This pinion hangs under a lift-off motor unit and turns a swinging arm. Each time the unit is set down, it must find its way into mesh from above.

Datum: the lower end of the motor's upright shaft.
- Shaft: 7 mm, with a flat 2.5 mm from its axis, and an M3 thread in its end.
- Unit's floor: underside at +14 mm.
- Mate: an acetal face gear of 40 teeth, module 2, on a level axis. Its pitch plane stands 12.8 mm from the shaft's axis, and its teeth lie between +7.5 and +12.9 mm. Toward the rim, which is uppermost here, each tooth is pointed to a ridge 0.2 mm wide, which leaves about 3 mm of full flank at the pitch plane.
- The drive must offer 2.5 N m at the gear, reserve included; the mesh is 85 % efficient.
- The motor stalls at 1 N m every time the arm parks.
- With the unit off, no finger may touch the shaft or any metal fixed to it.
- Damp air, 30,000 a year.

The arm needs a ratio of at least 2.5/(1 × 0.85) = 2.94, so at most 13 teeth on the pinion: 40/13 gives 2.6 N m. Their pitch radius is 13 mm, 0.2 mm more than the distance given, which keeps the mesh deep when play opens it.

At stall the teeth carry 1,000/13 = 77 N. Only the 3 mm of full flank bears, so that is 77/(3 × 2 × 0.26) = 49 MPa at the root. The flat, 2.45 mm wide to each side, sees a peak pressure of 3 × 1,000/(13.5 × 2.45²) = 37 MPa at its edge. Both recur at every parking, so the material is glass-filled nylon, moulded. The bore has draft, but its flat has none, so that it bears along all its 13.5 mm.

The teeth are 9 mm wide, and run out to ridges over the lowest 2.5 mm to slip between the gear's teeth. The rim hangs from a 2.5 mm web, so there is no thick middle.

The hub continues 12 mm below the shaft. The M3 screw lies at the end of a 6.6 mm hole, 7 mm deep below its head, out of a finger's reach.

The model, in FreeCAD:

```python
"""Arm pinion. Its long hub keeps fingers off the screw.

The brief's datum, the shaft's lower end, lies at z = 222 (SHAFT_END_Z), and the underside of the unit's floor at z = 236 (TRAY_Z).
"""

import math
import FreeCAD as App
import Part
from FreeCAD import Vector

DRAFT = 0.6  # least draft, degrees
RIDGE_SHARE = 0.08  # what a pointed tooth keeps of its thickness at its end
FACE_MODULE = 2
ARM_PINION_TEETH = 13
ARM_PINION_W = 9
ARM_PINION_LEAD = 2.5
ARM_PINION_CHAMFER = 0.5
TRAY_Z = 236
SHAFT_END_Z = 222


def tan(degrees):
    return math.tan(math.radians(degrees))


def polar(radius, degrees, z):
    return Vector(radius * math.cos(math.radians(degrees)), radius * math.sin(math.radians(degrees)), z)


def peg(at, d, length, way=(0, 0, 1), draft=DRAFT):
    """A round boss or core pin, d across at its start and narrowing by the draft."""
    if draft:
        return Part.makeCone(d / 2, d / 2 - length * tan(draft), length, Vector(*at), Vector(*way))
    return Part.makeCylinder(d / 2, length, Vector(*at), Vector(*way))


DOWN = (0, 0, -1)


def gear_outline(module, teeth, thin, z, share, short):
    """Involute teeth of 20 degrees, each flank thin less than full; of that thickness they keep a share, and their tips are cut short. A tooth points along x."""
    pitch = module * teeth / 2
    base, root, tip = pitch * math.cos(math.radians(20)), pitch - 1.25 * module, pitch + module - thin / 2 - short

    def half(r):
        angle = math.acos(min(base / r, 1))
        return share * math.degrees(math.pi / 2 / teeth + tan(20) - math.radians(20) - math.tan(angle) + angle - thin / pitch)

    middle, edges = (base + tip) / 2, []
    for k in range(teeth):
        at = 360 * k / teeth
        following = 360 * ((k + 1) % teeth) / teeth
        rise = [polar(r, at - half(r), z) for r in (root, base, middle, tip)]
        fall = [polar(r, at + half(r), z) for r in (tip, middle, base, root)]
        edges += [
            Part.LineSegment(rise[0], rise[1]).toShape(),
            Part.Arc(rise[1], rise[2], rise[3]).toShape(),
            Part.LineSegment(rise[3], fall[0]).toShape(),
            Part.Arc(fall[0], fall[1], fall[2]).toShape(),
            Part.LineSegment(fall[2], fall[3]).toShape(),
            Part.LineSegment(fall[3], polar(root, following - half(root), z)).toShape(),
        ]
    return Part.Wire(edges)


def gear(module, teeth, z, thin, lead, tip_chamfer):
    """A spur gear, full at the first z and drafted toward the second, where its teeth run out to ridges over the lead."""
    sections = []
    for height, share, short in ((z[0], 1, 0), (z[1] - math.copysign(lead, z[1] - z[0]), 1, 0), (z[1], RIDGE_SHARE, tip_chamfer)):
        less = abs(height - z[0]) * tan(DRAFT)
        sections.append(gear_outline(module - 2 * less / teeth, teeth, thin + less, height, share, short))
    return Part.makeLoft(sections, True, True)


def motor_seat(z):
    """The gearmotor's 7 shaft, from its end up to z; the flat has no draft, so it bears all along."""
    shaft = peg((0, 0, SHAFT_END_Z), 7.06, z - SHAFT_END_Z, draft=-DRAFT)
    return shaft.cut(Part.makeBox(5 - 2.52, 10, z - SHAFT_END_Z, Vector(2.52, -5, SHAFT_END_Z)))


top, low = TRAY_Z - 0.5, SHAFT_END_Z - 12
pinion = gear(FACE_MODULE, ARM_PINION_TEETH, (top, top - ARM_PINION_W), 0.1, ARM_PINION_LEAD, ARM_PINION_CHAMFER)
pinion = pinion.cut(peg((0, 0, top - ARM_PINION_W), 17, ARM_PINION_W - 2.5, draft=1))
pinion = pinion.fuse(peg((0, 0, top), 12.4, top - low, DOWN)).removeSplitter()
for core in (motor_seat(top), peg((0, 0, SHAFT_END_Z), 3.3, 2.5, DOWN, 0), peg((0, 0, low), 6.6, SHAFT_END_Z - 2.5 - low)):
    pinion = pinion.cut(core)

result = pinion
Part.show(result)
```
